The hub is the lockable half of a sprung arm's pivot. Origin: the pivot axis on the housing's front face, z forward, angles from x.

- The housing's seat is 28 mm wide and 5.8 deep, its floor open to 22 mm. Four radial M3 set screws at z = -2.7 must lock the hub at any angle against 0.64 N m and draw it down.
- Two bearings, 12 x 18 x 4 with 19.5 x 0.8 flanges, have their outer faces at z = -3.7 and 7.7. The arm loads them with 17 N at z = 31.
- A coil spring surrounds the hub from z = 1.8 to 7.1, 20.0 inside when fully wound. Its 1.8 mm leg enters at (-11, -2.4), ending at z = -2.
- The arm's neck starts at z = 1.3. Its dog (80 to 100 degrees, radius 12.75 to 14, down to z = -0.4) must stop there and at 6 degrees clockwise.

The hub is held by a tool while the spring is wound. 500 a year.

Bearings and seat must share an axis, so the hub is turned from 6061 with both cut in one chucking. It is hard anodised, because it is turned in its seat before locking.

The outside is 27.95 mm. A groove 0.8 deep with sloping flanks lies slightly forward of the screws, so their points press its rear flank and push the hub on to the seat's floor at any angle. An M3 flat point may be only 1.75 mm across, which puts its edge 0.875 mm from the screw's axis. The groove's floor therefore ends 0.7 mm behind that axis, so that the smallest point overlaps the flank by 0.175 mm. If the flank started at 0.9 mm, such a screw would stand on the groove's floor and draw nothing down.

Both bearings share one 17.99 mm bore with their flanges outside, which spaces them as widely as the length allows. The bore is masked for the anodising: a skin 0.025 mm thick, half of it growth, would close it to 17.965 mm and pinch the thin bearings. The front nose is 19.6 mm across, so the wound spring stays 0.2 mm clear; its wall is 0.8 mm.

A notch from 74 to 100 degrees gives the dog its 6 degrees. Its floor at z = -0.6 clears the dog by 0.2 mm. The spring's leg has a 2.1 mm hole, 3.2 deep. Two 1.6 mm holes in the rear face take a pin spanner for winding.

CAD program (CadQuery, mm):

```python
"""Hub."""

import math
import cadquery as cq

LEAD = 0.3  # lead-in on the rear edge of the outside
DRILL_POINT = 0.3  # height of a 118 degree point for each mm of diameter
LOCK_Z = -2.7
HUB_D, HUB_SEAT = 28, 5.8
HUB_PLAY, HUB_FACE, HUB_NOSE_D, HUB_RECESS_D = 0.05, 1, 19.6, 20  # the hard anodised skin takes up half of the play
HUB_GROOVE, HUB_GROOVE_DEPTH = (-0.7, 1.1), 0.8  # the floor's ends from the set screws' axis; the rear one lies within the smallest flat point, 1.75 across, so that every screw bears on the rear flank and draws the hub on to its seat
HUB_PIN_R, HUB_PIN_D, HUB_PIN_DEPTH = 11.8, 1.6, 1.4  # for the pin spanner that winds the spring
PIVOT_BEARING = (12, 18, 4)
BEARING_FLANGE_T = 0.8
PIVOT_REAR_Z, PIVOT_FRONT_Z = -3.7, 7.7  # outer faces of the two bearings
HUB_RECESS_Z, HUB_END = PIVOT_REAR_Z + BEARING_FLANGE_T, PIVOT_FRONT_Z - BEARING_FLANGE_T
PIVOT_SEAT_D = PIVOT_BEARING[1] - 0.01
DOG_FROM = 80
DOG_TO = 100
SPRING_SWING = 6
HUB_NOTCH_R, HUB_NOTCH_Z, HUB_NOTCH_CORNER = 11, -0.6, 1.2
SPRING_R = 11
SPRING_BEND_R = 2.4
HUB_LEG = (-SPRING_R, -SPRING_BEND_R)
SPRING_HOLE_D, SPRING_HOLE_DEPTH, SPRING_MOUTH_D = 2.1, 3.2, 2.6


def polar(r, degrees):
    return r * math.cos(math.radians(degrees)), r * math.sin(math.radians(degrees))


def turned(points):
    """A turned piece, from its half section as (radius, z)."""
    return cq.Workplane("XZ").polyline(points).close().revolve(360, (0, 0, 0), (0, 1, 0))


def hub_notch():
    inner, outer, start, end = HUB_NOTCH_R, HUB_D / 2 + 3, DOG_FROM - SPRING_SWING, DOG_TO
    return (
        cq.Workplane("XY", origin=(0, 0, HUB_NOTCH_Z))
        .polyline([polar(inner, start), polar(outer, start), polar(outer, end), polar(inner, end)])
        .close()
        .extrude(HUB_FACE - HUB_NOTCH_Z)
        .edges("|Z")
        .filter(lambda e: math.hypot(e.Center().x, e.Center().y) < HUB_D / 2)
        .fillet(HUB_NOTCH_CORNER)
    )


def drilled(d, depth):
    """A blind hole down from the origin, with its drill point."""
    return turned([(0, 0), (0, -depth - DRILL_POINT * d), (d / 2, -depth), (d / 2, 0)])


def hub_groove():
    """The set screws' groove as (radius, z), from the rear."""
    r, (rear, front) = (HUB_D - HUB_PLAY) / 2, HUB_GROOVE
    return [(r, LOCK_Z + rear - HUB_GROOVE_DEPTH), (r - HUB_GROOVE_DEPTH, LOCK_Z + rear), (r - HUB_GROOVE_DEPTH, LOCK_Z + front), (r, LOCK_Z + front + HUB_GROOVE_DEPTH)]


r, nose, seat, recess, lead = (HUB_D - HUB_PLAY) / 2, HUB_NOSE_D / 2, PIVOT_SEAT_D / 2, HUB_RECESS_D / 2, 0.2
hub = turned([(recess, -HUB_SEAT), (r - LEAD, -HUB_SEAT), (r, LEAD - HUB_SEAT), *hub_groove(), (r, HUB_FACE), (nose, HUB_FACE), (nose, HUB_END),
              (seat + lead, HUB_END), (seat, HUB_END - lead), (seat, HUB_RECESS_Z + lead), (seat + lead, HUB_RECESS_Z), (recess, HUB_RECESS_Z)])
hub = hub.cut(hub_notch())
hub = (
    hub.cut(drilled(SPRING_HOLE_D, SPRING_HOLE_DEPTH).translate((*HUB_LEG, HUB_FACE)))
    .copyWorkplane(cq.Workplane("XY", origin=(0, 0, HUB_FACE)))
    .pushPoints([HUB_LEG])
    .cskHole(SPRING_HOLE_D, SPRING_MOUTH_D, 118, depth=1)
)
pin_hole = drilled(HUB_PIN_D, HUB_PIN_DEPTH).rotate((0, 0, 0), (1, 0, 0), 180)
for side in (-1, 1):
    hub = hub.cut(pin_hole.translate((0, side * HUB_PIN_R, -HUB_SEAT)))

result = hub
```
